- A cross bearer carries up to 300 kg on a field machine. This part ties the bearer's middle to the frame tube below, so that it stays central.
- The bearer is a 38.1 mm square stainless tube with corners of up to 6 mm radius. It lies across the top of the frame tube, also 38.1 mm wide. The bearer may not be drilled at its middle, where it bends most.
- Datum: the bearer's centre line. An upright M8 bolt passes through the frame tube 38 mm to one side.
- Load: about 0.8 kN in any level direction, from the payload on a 15° slope.
- Outdoors, with fertiliser about.
- Needed: 120 a year.

Since the bearer can't take a hole, the bolt goes beside it, through a flat lug welded to the bearer's side wall. The lug is 36 mm long and 38 mm wide, as wide as the tube it lies on. Its 9 mm hole is 38 mm from the bearer's centre line, which leaves 19 mm to the wall for the bolt's head and a socket.

The load hardly stresses it: 0.8 kN on a 19 mm arm is 15 N m. Thickness comes from the weld instead. The lug's underside is flush with the bearer's, where the tube's corner is rounded by up to 6 mm. Plate of 9.5 mm reaches past the curve to the flat wall; 6 mm plate would hardly reach past it.

It is laser-cut from 304, like the bearer, with 8 mm radii on the free corners. The bolt hole is drilled in a jig.

CAD program (CadQuery, mm):

```python
"""Bearer lug. The origin is midway along the bearer, straight below its centre line and level with its underside. The lug lies toward +x, and +z is up."""

import cadquery as cq

PLATE_10 = 9.53
TUBE = 38.1  # 1.5 inch tube
CLEAR = {3: 3.4, 4: 4.5, 5: 5.5, 6: 6.6, 8: 9}
BEARER_LUG, LUG_BOLT = (36, 38), 38

lug = (
    cq.Workplane("XY")
    .moveTo(TUBE / 2 + BEARER_LUG[0] / 2, 0)
    .rect(*BEARER_LUG)
    .extrude(PLATE_10)
    .edges("|Z and >X")
    .fillet(8)
    .cut(cq.Workplane("XY").moveTo(LUG_BOLT, 0).circle(CLEAR[8] / 2).extrude(PLATE_10))
)

result = lug
```
